An arm is wanted that carries a 450 g solar lamp off a wall bracket and lets it tilt 45° by hand. Datum is the level tilt axis, x toward the wall, y up. The lamp brings a cone, 21 mm across and 2 mm high at 20° to the axis, and a 9 mm axle, 16 mm long; a spring 13.1 mm across and 7.5 long presses with 127 N on a 16 mm washer at its end. The cone stands on a lug, whose two flats, 12 mm from the axis and about 45° apart, end the tilt against the arm. The bracket's face is at x = 50. Its rails start at y = -49, 30 mm apart, and spread 10° a side for 37 mm; their hooks reach 5 mm inward and leave 3 mm at the bottom and 4.2 at the top. Below, from y = -65 to -69, a bridge leaves a passage 16 wide and 4.6 deep. A 35 N knock can act 190 mm from the pivot. The lamp must lift off by finger pressure only. Outdoors, 200,000 a year.

35 N at 190 mm is 6.7 Nm, which can bend or twist the arm. Thick plastic would cool slowly, so the ASA moulding is pocketed from both sides: 3.5 mm walls, a 3.5 mm web between the pockets and a 2 mm rib across the arm's diagonal. With walls and web of 3 mm I estimate 40 MPa at 5.9 Nm, so the full load would give 40 x 6.7 / 5.9 = 45, which is 2 MPa past yield at about 43. The 3.5 mm (FOOT_WALL) bring the stress to about 45 x 3 / 3.5 = 39 MPa, which is 4 below yield, and this goes to test first.

The tongue tapers in width and from 4.4 to 3 mm in thickness, so it enters loosely and wedges sideways without play. Its draft leaves 0.1 to 0.2 mm under the hooks, which the lamp's weight takes up as it leans from the wall. Under it a tail, 12 mm wide and 1.8 mm thick, snaps below the bridge with a square catch 1.2 mm high. About 3 N on the tail's end frees it: 3 x 31 / 6.5 = 14 MPa.

The cone's seat rubs and the rim stands clear, which gives the tilt its brake.

CAD program (FreeCAD, mm):

```python
"""Tilt foot. The pivot runs along z and the wall lies toward +x."""

import math
import FreeCAD as App
import Part
from FreeCAD import Vector

WALL = 2
DRAFT = 1
SEAT_DRAFT = 0.6  # on the arm, the tongue, the tail and the spring's pocket
PLAY = 0.2
LIP = 1
RIM, CONE_H, NOSE_D, TILT_R = 1.5, 2, 16.5, 12
RELIEF = 0.3  # a face that must not bear stands back so far
CHAMBER_H = 6.5
FLOOR_T = 2
AXLE_D = 9  # the lamp's axle
AXLE_PLAY = 0.8
CONE_ANGLE = 20
SPRING_D = 13.1
SPRING_H = 7.5
SPRING_PLAY = 0.5  # in its pocket, where the coils swell as they are pressed
PRISE = 0.4
SPRING_AT = CHAMBER_H + FLOOR_T
AXLE_L = SPRING_AT + SPRING_H
FOOT_REACH, FOOT_DROP, FOOT_WALL, FOOT_ARM_H = 50, 49, 3.5, 11  # from the pivot to the back of the tongue and to its tip
CHEEK_L, CHEEK_END = 18, 40  # the arm is as wide as the barrel's nose up to the first, and narrows to pass the rails
SLIDE_H, SLIDE_W, SLIDE_ANGLE, SLIDE_T = 42, 30, 10, (3, 4.4)  # the tongue: its width at the tip, its thickness at tip and top
TAIL_W, TAIL_T, TAIL_L, TAIL_GAP = 12, 1.8, 31, 2.7
CATCH_H, CATCH_L, CATCH_PLAY = 1.2, 4, 0.8
BRIDGE_Y = -20

ORIGIN, UP = Vector(0, 0, 0), Vector(0, 0, 1)


def tan(angle):
    return math.tan(math.radians(angle))


def sides(points):
    """The edges of a closed polygon."""
    return [Part.LineSegment(p, q).toShape() for p, q in zip(points, points[1:] + points[:1])]


def meet(point, one, two, gap):
    """Where two sides meet once each has moved by gap along its normal."""
    return point + (one + two) * (gap / (1 + one.dot(two)))


def inset(points, gap):
    """The corners of a counterclockwise polygon, with its sides moved in by gap."""
    normals = [UP.cross(q - p).normalize() for p, q in zip(points, points[1:] + points[:1])]
    return [meet(point, normals[i - 1], normals[i], gap) for i, point in enumerate(points)]


def drafted(outline, height, angle):
    """Narrows from an outline on z = 0, whose edges run counterclockwise. Hollow corners spread into cones."""
    gap, up = abs(height) * tan(angle), Vector(0, 0, height)
    ends = [[(edge.valueAt(t), UP.cross(edge.tangentAt(t))) for t in edge.ParameterRange] for edge in outline]
    faces, rim = [Part.Face(Part.Wire(outline))], []
    for i, edge in enumerate(outline):
        (start, first), (end, last) = ends[i]
        before, after = ends[i - 1][1][1], ends[(i + 1) % len(outline)][0][1]
        hollow_start, hollow_end = before.cross(first).z < -1e-6, last.cross(after).z < -1e-6
        far_start = up + (start + first * gap if hollow_start else meet(start, before, first, gap))
        far_end = up + (end + last * gap if hollow_end else meet(end, last, after, gap))
        if isinstance(edge.Curve, Part.Circle):
            t0, t1 = edge.ParameterRange
            middle = (t0 + t1) / 2
            far_middle = edge.valueAt(middle) + UP.cross(edge.tangentAt(middle)) * gap + up
            slant = Part.LineSegment(start, far_start).toShape()
            faces.append(slant.revolve(edge.Curve.Center, edge.Curve.Axis, math.degrees(t1 - t0)))
            rim.append(Part.Arc(far_start, far_middle, far_end).toShape())
        else:
            faces.append(Part.Face(Part.makePolygon([start, end, far_end, far_start, start])))
            rim.append(Part.LineSegment(far_start, far_end).toShape())
        if hollow_end:
            slant = Part.LineSegment(end, far_end).toShape()
            faces.append(slant.revolve(end, Vector(0, 0, -1), math.degrees(last.getAngle(after))))
            rim.append(Part.Arc(far_end, end + (last + after).normalize() * gap + up, end + after * gap + up).toShape())
    faces.append(Part.Face(Part.Wire(rim)))
    skin = Part.makeCompound(faces)
    skin.sewShape()
    return Part.makeSolid(skin)


def rounded(centres, hub=0):
    """An outline whose corners turn about the centres with radius LIP. A hub round the pivot can replace its last side."""
    spans = []
    for p, q in zip(centres, centres[1:] + centres[:1]):
        out = (q - p).cross(UP).normalize() * LIP
        spans.append((p + out, q + out))
    edges = sides(centres)[:0]
    if hub:
        spans[-1] = tuple(c * (hub / c.Length) for c in (centres[-1], centres[0]))
    for i, (start, end) in enumerate(spans):
        if hub and i == len(spans) - 1:
            edges.append(Part.Arc(start, Vector(hub, 0, 0), end).toShape())
        else:
            edges.append(Part.LineSegment(start, end).toShape())
        centre, following = centres[(i + 1) % len(centres)], spans[(i + 1) % len(spans)][0]
        bulge = (end + following - centre * 2).normalize() * LIP
        edges.append(Part.Arc(end, centre + bulge, following).toShape())
    return edges


def barrel_room():
    """The seat of the lamp's cone, a hollow round its axle, and the spring's pocket beyond the hollow's floor."""
    mouth, deep, hole, pocket = TILT_R - RIM, CONE_H + RELIEF, (AXLE_D + AXLE_PLAY) / 2, (SPRING_D + SPRING_PLAY) / 2
    wall = mouth - deep * tan(CONE_ANGLE)
    points = [(0, 0), (mouth, 0), (wall, deep), (wall - PLAY / 2, CHAMBER_H), (hole, CHAMBER_H), (hole, SPRING_AT),
              (pocket, SPRING_AT), (pocket + SPRING_H * tan(SEAT_DRAFT), AXLE_L), (0, AXLE_L), (0, 0)]
    return Part.Face(Part.makePolygon([Vector(x, 0, z) for x, z in points])).revolve(ORIGIN, UP, 360)


def slide_edge(y):
    """Half the tongue's width, y above its tip."""
    return SLIDE_W / 2 + y * tan(SLIDE_ANGLE)


def foot_tongue():
    """Lies with its back on y = 0 and its tip on x = 0, and is as wide as z."""
    tip, front, catch = SLIDE_T[0], TAIL_GAP + TAIL_T, BRIDGE_Y - CATCH_PLAY
    low, high = -LIP, SLIDE_H + LIP
    outline = Part.Face(Part.makePolygon(
        [Vector(x, -LIP, s * slide_edge(x)) for s, x in ((-1, low), (1, low), (1, high), (-1, high), (-1, low))]
    )).extrude(Vector(0, 2 * tip, 0))
    section = sides([Vector(0, 0), Vector(SLIDE_H, 0), Vector(SLIDE_H, SLIDE_T[1]), Vector(0, tip)])
    width = slide_edge(SLIDE_H)
    tongue = drafted(section, width, SEAT_DRAFT).fuse(drafted(section, -width, SEAT_DRAFT)).common(outline)
    # the tail, which a finger presses toward the wall to free the lamp
    tail = [Vector(x, y) for x, y in (
        (3 * CATCH_L, TAIL_GAP), (LIP, front), (catch, front), (catch, front + CATCH_H), (catch - LIP, front + CATCH_H), (catch - CATCH_L, front),
        (-TAIL_L, front), (-TAIL_L, TAIL_GAP), (-LIP, TAIL_GAP), (LIP, LIP))]
    middle = Part.Wire(sides(tail))
    side = Part.Wire(sides([p - UP * (TAIL_W / 2) for p in inset(tail, TAIL_W / 2 * tan(SEAT_DRAFT))]))
    return (
        tongue
        .fuse(drafted(sides(tail), TAIL_W / 2, SEAT_DRAFT))
        .fuse(Part.makeLoft([middle, side], True, True))
    )


start, end, top, nose = TILT_R + PLAY, FOOT_REACH - LIP, SLIDE_H - FOOT_DROP, AXLE_L - PRISE
corners = [Vector(start, -TILT_R), Vector(end, top - 2 * TILT_R), Vector(end, top - PLAY), Vector(start, TILT_R)]
shoulder = sides(corners)  # its face ends the tilt both ways
arm = [Part.Arc(Vector(0, TILT_R), Vector(-TILT_R, 0), Vector(0, -TILT_R)).toShape()]
arm += sides([Vector(0, -TILT_R)] + corners + [Vector(0, TILT_R)])[:-1]
profile = Part.Face(Part.makePolygon([Vector(x, -FOOT_DROP, z) for x, z in (
    (-start, 0), (-start, FOOT_ARM_H), (-TILT_R / 2, FOOT_ARM_H), (0, nose), (CHEEK_L, nose), (CHEEK_END, FOOT_ARM_H),
    (FOOT_REACH, FOOT_ARM_H), (FOOT_REACH, 0), (-start, 0))])).extrude(Vector(0, 2 * FOOT_DROP, 0))
foot = drafted(arm, nose, SEAT_DRAFT).common(profile)
foot = foot.fuse(drafted(shoulder, -FOOT_ARM_H, SEAT_DRAFT))

# a rib across the arm's diagonal keeps it from twisting
rib = 2 * FOOT_WALL - WALL - TILT_R  # the pockets' outlines stand FOOT_WALL outside their walls
above_end = start + 2 * TILT_R * (end - start) / (TILT_R - top + PLAY)
below_start = start - (rib + TILT_R) * (end - start) / (TILT_R - top)
inner = inset([Vector(0, -TILT_R), Vector(above_end, -TILT_R), Vector(start, TILT_R), Vector(0, TILT_R)], FOOT_WALL + LIP)
above = rounded(inset([Vector(start, -TILT_R), Vector(above_end, -TILT_R), Vector(start, TILT_R)], FOOT_WALL + LIP))
below = rounded(inset([Vector(below_start, rib), Vector(end, top - 2 * TILT_R), Vector(end, rib)], FOOT_WALL + LIP))


def round_hub(hub):
    """The outline of the arm's pocket between the hub and the rib."""
    x = math.sqrt((hub + LIP) ** 2 - inner[0].y ** 2)
    return rounded([Vector(x, inner[0].y), inner[1], inner[2], Vector(x, inner[3].y)], hub)


for outline, mouth, floor in (
    (round_hub(TILT_R), nose, FOOT_WALL),
    (below, nose, FOOT_WALL),
    (above, -FOOT_ARM_H, 0),
    (below, -FOOT_ARM_H, 0),
):
    foot = foot.cut(drafted(outline, floor - mouth, DRAFT).translated(Vector(0, 0, mouth)))

# the hub steps in round the nose
step = drafted(round_hub(NOSE_D / 2 + LIP), FOOT_ARM_H - LIP - nose, DRAFT).translated(Vector(0, 0, nose))
foot = foot.cut(step.common(Part.makeCylinder(TILT_R + FOOT_WALL / 2, AXLE_L)))

nose_h = nose - FOOT_ARM_H
foot = foot.fuse(Part.makeCone(NOSE_D / 2, NOSE_D / 2 - nose_h * tan(DRAFT), nose_h, Vector(0, 0, FOOT_ARM_H)))
foot = foot.cut(barrel_room())
foot = foot.cut(Part.makeBox(2 * start, 2 * start, RELIEF, Vector(-start, -start, 0)))
foot = foot.fuse(foot_tongue().rotated(ORIGIN, UP, 90).translated(Vector(FOOT_REACH, -FOOT_DROP, 0)))

result = foot.removeSplitter()
Part.show(result)
```
